In a servo's gear train, this wheel takes the drive from a steel pinion of 12 teeth, module 0.3, 20 degrees, shift +0.3, at 9.0 mm centres, and hands 0.11 N m at stall to a second steel pinion fixed on its own axis. With z = 0 at its lower face, the driving pinion spans z = -0.5 to 1.9. A fixed tower, 7.3 mm across at z = 0, stands up inside the wheel to z = 4.9, where the joined pair rests and turns on a 2 mm pin. The second pinion has 10 teeth of module 0.4, 25 degrees, shift +0.25, with an end turned down to 4.4 mm that must enter the wheel from above. Another gear passes over at z = 7.0, and a 6.2 mm pinion turns 9.0 mm away above z = 1.9. The ratio wanted is 4:1, in a greased case 17.7 mm wide inside, for 30,000 servos a year.

The tower forces the shape: a toothed rim low down, and a bell that rises over the tower to a web that holds the second pinion. Free-cutting brass C360 turns quickly from bar and runs well against a steel pinion at this load, 0.11 N m / 7.2 mm = 15 N.

Four to one gives 48 teeth, 14.8 mm over the tips. They are hobbed 1.4 mm wide, inside the driving pinion's length.

The bell is 9.6 mm outside and 8 mm inside. That leaves over 0.3 mm round the tower and 1.1 mm to the neighbouring pinion. It ends at z = 6.5, 0.5 mm under the gear above.

The web is 1.6 mm thick, with a broached hole that matches the second pinion's teeth. Those ten teeth carry the torque at about 9 MPa, so the 0.07 mm press only has to centre and hold the pinion.

CAD program (FreeCAD, mm):

```python
"""Second gear wheel."""

import FreeCAD as App
import Part
from FreeCAD import Vector
from math import acos, cos, pi, radians, sin, tan

LEAD_IN = 0.3
DECK_Z = 25.4
STAGES = [(0.3, 10, 50, 0.4, 20), (0.3, 12, 48, 0.3, 20), (0.4, 10, 35, 0.25, 25), (0.5, 10, 33, 0.2, 25)]
PINION_BACKLASH, WHEEL_BACKLASH = 0.02, 0.05  # with the play on the pins, each mesh bears centres 0.1 too close or too far
ROOT_RISE = {20: 0.25, 25: 0.18}  # height of the root's rounding in modules, by pressure angle
PINIONS = [(m, small, shift, angle, PINION_BACKLASH) for m, small, large, shift, angle in STAGES]  # motor pinion, pinions 1 to 3
WHEELS = [(m, large, -shift, angle, WHEEL_BACKLASH) for m, small, large, shift, angle in STAGES]  # wheels 1 to 3, output gear
END_FLOAT, GEAR_GAP, DECK_BUSH_PROUD = 0.2, 0.3, 0.3
STOREY = END_FLOAT + GEAR_GAP
WHEEL_T, OUTPUT_T, OUTPUT_Z = {1: 1, 2: 1.4, 3: 2.2}, 4.5, 29.2
WHEEL_Z = {1: DECK_Z + DECK_BUSH_PROUD, 2: DECK_Z + DECK_BUSH_PROUD + WHEEL_T[1] + STOREY, 3: OUTPUT_Z + OUTPUT_T + STOREY}
BELL_H = WHEEL_Z[3] - STOREY - WHEEL_Z[2]
STUB_D = {1: 3.8, 2: 4.4, 3: 5.3}
STUB_PILOT = {1: 3.4, 2: 3.6, 3: 4.4}
STUB_GRIP = {1: 0.03, 2: 0.07, 3: 0.015}  # the stub teeth carry the torque; gears 1 and 3 grip lightly, so that their bores stay free on the pin
BELL_D, BELL_BORE, BELL_WEB = 9.6, 8, 1.6


def polar(r, angle):
    return Vector(r * cos(angle), r * sin(angle), 0)


def arc(start, middle, end):
    return Part.Arc(start, middle, end).toShape()


def spline(points):
    curve = Part.BSplineCurve()
    curve.interpolate(points)
    return curve.toShape()


def tip_d(gear):
    module, teeth, shift, *_ = gear
    return module * (teeth + 2 + 2 * shift)


def root_d(gear):
    module, teeth, shift, *_ = gear
    return module * (teeth - 2.5 + 2 * shift)


def half_tooth(gear, r):
    """Half the angle that an involute tooth takes up at radius r."""
    module, teeth, shift, angle, backlash = gear
    at_pitch = radians(angle)
    here = acos(min(module * teeth / 2 * cos(at_pitch) / r, 1))
    return (pi / 2 + 2 * shift * tan(at_pitch) - backlash / module) / teeth + tan(at_pitch) - at_pitch - tan(here) + here


def toothed(gear):
    """Involute teeth with round roots; one tooth points along +x."""
    module, teeth, shift, angle, backlash = gear
    root, tip = root_d(gear) / 2, tip_d(gear) / 2
    foot = max(module * teeth / 2 * cos(radians(angle)), root + ROOT_RISE[angle] * module)
    flank = [(r, half_tooth(gear, r)) for r in (foot + (tip - foot) * f for f in (0, 0.15, 0.4, 0.7, 1))]
    pitch = 2 * pi / teeth
    edges = []
    for at in (k * pitch for k in range(teeth)):
        rising, falling = [[polar(r, at + side * half) for r, half in flank] for side in (-1, 1)]
        edges.append(spline(rising))
        edges.append(arc(rising[-1], polar(tip, at), falling[-1]))
        edges.append(spline(falling[::-1]))
        edges.append(arc(falling[0], polar(root, at + pitch / 2), polar(foot, at + pitch - flank[0][1])))
    return Part.Face(Part.Wire(edges))


def serration(n):
    """The hole in wheel n for its pinion's stub teeth. A gap of the pinion points along +x."""
    gear, pitch = PINIONS[n], 2 * pi / PINIONS[n][1]
    inner, outer = STUB_PILOT[n] / 2, (STUB_D[n] - STUB_GRIP[n]) / 2
    flank = [(r, half_tooth(gear, r)) for r in (inner, (inner + outer) / 2, outer)]
    edges = []
    for at in ((k + 0.5) * pitch for k in range(gear[1])):
        rising, falling = [[polar(r, at + side * half) for r, half in flank] for side in (-1, 1)]
        edges.extend(Part.makePolygon(rising).Edges)
        edges.append(arc(rising[-1], polar(outer, at), falling[-1]))
        edges.extend(Part.makePolygon(falling[::-1]).Edges)
        edges.append(arc(falling[0], polar(inner, at + pitch / 2), polar(inner, at + pitch - flank[0][1])))
    return Part.Face(Part.Wire(edges))


n = 2

wheel = toothed(WHEELS[n - 1]).extrude(Vector(0, 0, WHEEL_T[n]))

bell = Part.makeCylinder(BELL_D / 2, BELL_H)
bell = bell.makeChamfer(LEAD_IN, [e for e in bell.Edges if e.CenterOfMass.z > BELL_H - 0.01])

gear = wheel.fuse(bell)
gear = gear.cut(Part.makeCylinder(BELL_BORE / 2, BELL_H - BELL_WEB))
gear = gear.cut(serration(n).extrude(Vector(0, 0, BELL_H)))

result = gear.removeSplitter()
Part.show(result)
```
